This screw closes a machine vise. Measure from the front face of its support boss, forward towards the jaws and back towards the user.

The boss is 28 mm thick with a 16 mm bore; its front face has a 25 mm pad. Ahead of it a bronze nut, Tr16 × 4 left-hand and 34 mm long, travels with the moving jaw. Its far end reaches 142 mm forward when closed, and its near end comes to 5 mm when fully open. At full opening the jaw's plate stands 139 mm forward, and the screw must stay behind it.

Behind the boss a 10 mm long collar with a 16 mm bore is held by a 4 mm cross pin, centred 33.3 mm back. A loose handle with a 12 mm square socket, 18 mm deep, seats 40 mm back.

Clamping pushes the screw back with 9 kN, at 25 N·m on the handle. Oiled by hand. 1,500 a year.

Clamping pushes the screw back against the boss, so it needs a shoulder there that can take 9 kN. I turn a flange 24 mm in diameter and 5 mm thick in one piece with the screw. A loose ring would put the whole load on a pin. The cross-pinned collar behind then only has to draw the jaw open.

C45 bar is strong enough as delivered. The thinnest place is the 11 mm neck between thread and flange, where the thread tool runs out: 9,000 N over 95 mm² is 95 MPa, and even with the whole 25 N·m in twist the combined stress stays under 200 MPa.

The left-hand thread is 126 mm long, ending 12 mm ahead of the boss face. The tip lies 138 mm forward, just behind the jaw plate at full opening, and is tapered so the nut starts easily.

The journal is 15.95 mm, for 0.05 mm of play in the bore. Its end is milled to an 11.9 mm square, 18 mm long, which leaves a shoulder 40 mm back for the handle to seat on.

The part in CadQuery (millimetres):

```python
"""Lead screw: its tip is at z = 0 and z runs back towards the user, with the boss's front face at z = 138.

The lengthwise places below count from a point further forward, where that face is at 262 (boss_x).
"""

from math import radians, tan
import cadquery as cq

play = 0.05  # between machined faces that slide
body_end = 290
boss_x = 262
screw_d = 16
lead = 4
thread_angle = 30
crest_gap = 0.25
tip_x, thread_end, neck_d = 124, 250, 11
collar_d, flange_t, collar_t = 24, 5, 10  # the flange stands ahead of the boss, where no counterbore reaches
cross_pin_d, end_float = 4, 0.3  # ISO 8752 spring pin
square, square_x, screw_end = 12, 302, 320  # square drive in the hub


def thread_grooves(r_open, r_floor, extra, phase, length):
    """One groove a turn of the left-hand trapezoidal thread."""
    pitch_r = screw_d / 2 - lead / 4
    half = [lead / 4 + extra / 2 + way * abs(r - pitch_r) * tan(radians(thread_angle / 2)) for r, way in ((r_open, 1), (r_floor, -1))]
    helix = cq.Wire.makeHelix(lead, lead, pitch_r, lefthand=True)
    groove = (
        cq.Workplane("XZ")
        .polyline([(r_open, -half[0]), (r_floor, -half[1]), (r_floor, half[1]), (r_open, half[0])])
        .close()
        .sweep(cq.Workplane(obj=helix), isFrenet=True)
    )
    return [groove.val().moved(cq.Location((0, 0, phase + k * lead))) for k in range(-2, int(length / lead) + 1)]


collar_x = body_end + end_float
screw_profile = [(r, x - tip_x) for r, x in [
    (neck_d / 2, tip_x), (screw_d / 2, tip_x + 2.5), (screw_d / 2, thread_end - 2.5), (neck_d / 2, thread_end), (neck_d / 2, boss_x - flange_t),
    (collar_d / 2, boss_x - flange_t), (collar_d / 2, boss_x), ((screw_d - play) / 2, boss_x), ((screw_d - play) / 2, screw_end - 2.5), (neck_d / 2, screw_end)]]

screw = (
    cq.Workplane("XZ")
    .polyline([(0, 0), *screw_profile, (0, screw_end - tip_x)])
    .close()
    .revolve(360, (0, 0, 0), (0, 1, 0))
)

square_cutter = (
    cq.Workplane("XY", origin=(0, 0, square_x - tip_x))
    .circle(screw_d)
    .rect(square - 2 * play, square - 2 * play)
    .extrude(screw_end - square_x)
)
cross_pin_hole = (
    cq.Workplane("YZ", origin=(0, 0, collar_x + collar_t / 2 - tip_x))
    .circle(cross_pin_d / 2)
    .extrude(screw_d, both=True)
)
screw = screw.cut(square_cutter).cut(cross_pin_hole)

for groove in thread_grooves(screw_d / 2 + 0.5, (screw_d - lead) / 2 - crest_gap, 0, 0, thread_end - tip_x):
    screw = screw.cut(groove)

result = screw
```
